This is the body of a miniature servo, 28.6 x 13 mm in outline, between covers that meet it at z = 1.8 and 21.1 mm above the servo's underside; M1.6 screws pass at x ±12.8, y ±5 from the middle. It holds an upright motor 11 mm across (x 6.0, z 4.2 to 19.2, about 1 W of heat, pinion reaching z 22.75), a flanged 6 mm shaft bearing (x -7.2, flange top at z 21.1) and two 2.5 mm gear bushes (x -0.15, seated at z 21.1, and x 6.3, seated at z 24.1), these three placed within 0.02 mm, and a 10.3 mm gear at x -0.15, z 21.35 to 22.55, slides in under the higher bush. Circuit boards go in from below at z 2.2 and 12.2, a cable leaves by the end at -x, bearing loads reach 31 N, and 2,000 are needed a year.

The part has to place three gear axes closely and draw heat from the motor, so I mill it from 6061-T6 in two set-ups. All three gear seats come from the second, which keeps set-up error out of their spacing.

The higher bush stands on a 7 mm turret. A window 1.9 mm high runs beneath it, leaving a 1.1 mm roof, exactly the bush's length. The gear drops into a 10.5 mm nest. The cutter for the nest goes down at x = -1.85, where its 8.6 mm circle just clears the turret, and then moves in under the roof.

From below, the pockets step inward as they rise, so each board finds a ledge. The motor's round pocket leaves 1.0 mm of side wall. Cooling grooves, four on each of three sides and 0.6 deep, cut that to 0.4 mm, the thinnest wall in the part. A spigot 0.6 mm high centres the top cover with 0.04 mm of play. The outside is anodised black; the seats are masked.

The part in FreeCAD (millimetres):

```python
"""Middle case."""

import math

import FreeCAD as App
import Part
from FreeCAD import Vector

LENGTH, WIDTH, HEIGHT, CORNER_R = 28.6, 13.0, 32.6, 0.9
LOWER_SEAM, DECK, SEAM_BREAK = 1.8, 21.1, 0.1
OUTPUT_X = -7.2
GROOVES, GROOVE_Z, GROOVE_W, GROOVE_PITCH, GROOVE_DEPTH, GROOVE_SAW_D = 4, 6.1, 2.5, 3.5, 0.6, 20.0
GROOVE_X, SIDE_GROOVE_FLAT, END_GROOVE_FLAT = 6.4, 5.2, 2.0
SCREW_INSET = 1.5
SCREW_D = 1.6
SCREW_PITCH = 0.35
SCREW_HOLE_D = 1.8
SCREW_PLACES = [(a * (LENGTH / 2 - SCREW_INSET), b * (WIDTH / 2 - SCREW_INSET)) for a, b in ((1, 1), (-1, 1), (-1, -1), (1, -1))]
MODULE = 0.3
MOTOR_TEETH, FAST_TEETH, WHEEL_TEETH, THIRD_TEETH, OUTPUT_TEETH = 8, 10, 33, 12, 35
ARBOR_X = OUTPUT_X + MODULE * (OUTPUT_TEETH + THIRD_TEETH) / 2  # gears 1 and 3
GEAR2_X = ARBOR_X + MODULE * (WHEEL_TEETH + FAST_TEETH) / 2
MOTOR_X = ARBOR_X + MODULE * (WHEEL_TEETH + MOTOR_TEETH) / 2
LEAD_IN = 0.15
SEAT_PRESS = 0.01
BUSH_D = 2.5
BUSH_SEAT_DEPTH = 1.25
TURRET_D, TURRET_Z, WINDOW_H, NEST_D, PINION_ROOM_D = 7.0, 24.1, 1.9, 10.5, 4.0
NEST_START_X, NEST_START_D = -1.85, 8.6  # where the cutter for the nest goes down, clear of the turret
LOWER_BEARING = (3.0, 6.0, 2.5, 7.2, 0.6)
FLANGE_ROOM = 0.2  # on the diameter
MOTOR_D = 11.0
MOTOR_L = 15.0
MOTOR_Z = 4.2
NOSE_D = 5.2
NOSE_L = 0.7
NOSE_ROOM = 0.2
ROOM_L, ROOM_W, ROOM_R, SPIGOT_PLAY, SPIGOT_H = 25.8, 11.4, 2.1, 0.04, 0.6
BOARD_T = 0.8
MAIN_BOARD_Z = 2.2
SENSOR_BOARD_Z = 12.2
BAY_X = -0.3
CHAMBER_X = -4.1
CHAMBER_Z = 18.5
PASSAGE_W = 9.4
PASSAGE_Z = 4.6
BOARD_THREAD_L = 3.8
BOARD_SCREW_PLACES = [(-2.5, 3.0), (-2.5, -3.0)]
NOTCH_W = 5.2
NOTCH_Z = 5.3
BOOT_WALL = 0.9
BOOT_INNER_Z = 6.3
BOOT_ROOM_L, BOOT_ROOM_W, BOOT_ROOM_R = 4.0, 7.2, 1.1
BOOT_SQUEEZE = 0.2  # the bottom cover presses the neck into its notch
UP = Vector(0, 0, 1)


def cylinder(d, x, bottom, top, y=0):
    return Part.makeCylinder(d / 2, top - bottom, Vector(x, y, bottom))


def rounded_box(x, length, width, r, bottom, top):
    """A block from x to the right, centred on the X axis, with round upright edges."""
    box = Part.makeBox(length, width, top - bottom, Vector(x, -width / 2, bottom))
    upright = [e for e in box.Edges if abs(e.Vertexes[0].Z - e.Vertexes[1].Z) > 1e-6]
    return box.makeFillet(r, upright)


def slot(separation, width):
    """A slot along X, centred on the origin."""
    c, h = separation / 2, width / 2
    return Part.Face(Part.Wire([
        Part.LineSegment(Vector(-c, -h, 0), Vector(c, -h, 0)).toShape(),
        Part.Arc(Vector(c, -h, 0), Vector(c + h, 0, 0), Vector(c, h, 0)).toShape(),
        Part.LineSegment(Vector(c, h, 0), Vector(-c, h, 0)).toShape(),
        Part.Arc(Vector(-c, h, 0), Vector(-c - h, 0, 0), Vector(-c, -h, 0)).toShape(),
    ]))


def seat(x, d, mouth, floor, lead=LEAD_IN):
    """A flat-bottomed seat with a lead-in at its mouth."""
    bore = cylinder(d, x, floor, mouth - lead)
    return bore.fuse(Part.makeCone(d / 2, d / 2 + lead, lead, Vector(x, 0, mouth - lead)))


def tapped_hole(x, y, d, pitch, mouth, depth):
    """A blind thread at its major diameter, going up, with the core hole two pitches deeper."""
    core = d - pitch
    end = mouth + depth + 2 * pitch
    thread = cylinder(d, x, mouth, mouth + depth, y)
    return thread.multiFuse([
        cylinder(core, x, mouth + depth, end, y),
        Part.makeCone(core / 2, 0, 0.18 * core, Vector(x, y, end)),
    ])


def room_outline(end=None, inset=0.0):
    """The room inside the case, round at both ends, or cut off at x = end with milled corners."""
    if end is None:
        return slot(ROOM_L - ROOM_W, ROOM_W - 2 * inset)
    c, h, r = (ROOM_W - ROOM_L) / 2, ROOM_W / 2 - inset, ROOM_R - inset
    x = end - inset
    k = r * (1 - math.sqrt(0.5))
    return Part.Face(Part.Wire([
        Part.Arc(Vector(c, h, 0), Vector(c - h, 0, 0), Vector(c, -h, 0)).toShape(),
        Part.LineSegment(Vector(c, -h, 0), Vector(x - r, -h, 0)).toShape(),
        Part.Arc(Vector(x - r, -h, 0), Vector(x - k, -h + k, 0), Vector(x, -h + r, 0)).toShape(),
        Part.LineSegment(Vector(x, -h + r, 0), Vector(x, h - r, 0)).toShape(),
        Part.Arc(Vector(x, h - r, 0), Vector(x - k, h - k, 0), Vector(x - r, h, 0)).toShape(),
        Part.LineSegment(Vector(x - r, h, 0), Vector(c, h, 0)).toShape(),
    ]))


def passage_outline():
    """Head room over the main board, between the bay and the motor."""
    return slot(MOTOR_X - OUTPUT_X, PASSAGE_W).translated(Vector((OUTPUT_X + MOTOR_X) / 2, 0, 0))


def spigot_outline():
    """The raised deck that centres the top cover and backs the seam all round."""
    return room_outline(inset=SPIGOT_PLAY / 2)


case = rounded_box(-LENGTH / 2, LENGTH, WIDTH, CORNER_R, LOWER_SEAM, DECK)
seam_edges = [e for e in case.Edges if min(abs(e.CenterOfMass.z - LOWER_SEAM), abs(e.CenterOfMass.z - DECK)) < 1e-4]
case = case.makeChamfer(SEAM_BREAK, seam_edges)
stand_off = GROOVE_SAW_D / 2 - GROOVE_DEPTH
side_groove = slot(SIDE_GROOVE_FLAT, GROOVE_SAW_D)
end_groove = slot(END_GROOVE_FLAT, GROOVE_SAW_D).rotated(Vector(0, 0, 0), UP, 90)
for k in range(GROOVES):
    z = GROOVE_Z + k * GROOVE_PITCH
    for outline, x, y in (
        (side_groove, GROOVE_X, WIDTH / 2 + stand_off),
        (side_groove, GROOVE_X, -WIDTH / 2 - stand_off),
        (end_groove, LENGTH / 2 + stand_off, 0),
    ):
        case = case.cut(outline.translated(Vector(x, y, z)).extrude(UP * GROOVE_W))

# deck: spigot, the nest that holds gear 1 until its arbor comes, and the turret that carries gear 2 over the motor pinion
case = case.fuse(spigot_outline().translated(UP * DECK).extrude(UP * SPIGOT_H)).removeSplitter()
case = case.fuse(cylinder(TURRET_D, MOTOR_X, DECK, TURRET_Z)).removeSplitter()
case = case.cut(cylinder(NEST_D, ARBOR_X, DECK, DECK + WINDOW_H))
case = case.cut(cylinder(NEST_START_D, NEST_START_X, DECK, DECK + SPIGOT_H))
case = case.removeSplitter()
case = case.cut(seat(GEAR2_X, BUSH_D, TURRET_Z, DECK + WINDOW_H))
case = case.cut(seat(ARBOR_X, BUSH_D, DECK, DECK - BUSH_SEAT_DEPTH))
flange_z = DECK - LOWER_BEARING[4]
case = case.cut(cylinder(LOWER_BEARING[3] + FLANGE_ROOM, OUTPUT_X, flange_z, flange_z + WINDOW_H))
case = case.cut(seat(OUTPUT_X, LOWER_BEARING[1] - SEAT_PRESS, flange_z, CHAMBER_Z))

# from below: board recess, electronics bay, sensor chamber and motor pocket
ledge = MAIN_BOARD_Z + BOARD_T
for outline, top in (
    (room_outline(), ledge),
    (passage_outline(), PASSAGE_Z),
    (room_outline(BAY_X), SENSOR_BOARD_Z + BOARD_T),
    (room_outline(CHAMBER_X), CHAMBER_Z),
):
    case = case.cut(outline.translated(UP * LOWER_SEAM).extrude(UP * (top - LOWER_SEAM))).removeSplitter()
case = case.cut(cylinder(MOTOR_D, MOTOR_X, ledge, MOTOR_Z + MOTOR_L))
case = case.cut(cylinder(NOSE_D + NOSE_ROOM, MOTOR_X, ledge, MOTOR_Z + MOTOR_L + NOSE_L + NOSE_ROOM))
case = case.cut(cylinder(PINION_ROOM_D, MOTOR_X, ledge, DECK + WINDOW_H))
case = case.cut(rounded_box(-LENGTH / 2 + BOOT_WALL, BOOT_ROOM_L, BOOT_ROOM_W, BOOT_ROOM_R, LOWER_SEAM, BOOT_INNER_Z + BOOT_SQUEEZE))
case = case.cut(Part.makeBox(4 * BOOT_WALL, NOTCH_W, NOTCH_Z - LOWER_SEAM, Vector(-LENGTH / 2 - 2 * BOOT_WALL, -NOTCH_W / 2, LOWER_SEAM)))
for x, y in BOARD_SCREW_PLACES:
    case = case.cut(tapped_hole(x, y, SCREW_D, SCREW_PITCH, SENSOR_BOARD_Z + BOARD_T, BOARD_THREAD_L))
for x, y in SCREW_PLACES:
    case = case.cut(cylinder(SCREW_HOLE_D, x, 0, HEIGHT, y))

result = case.removeSplitter()
Part.show(result)
```
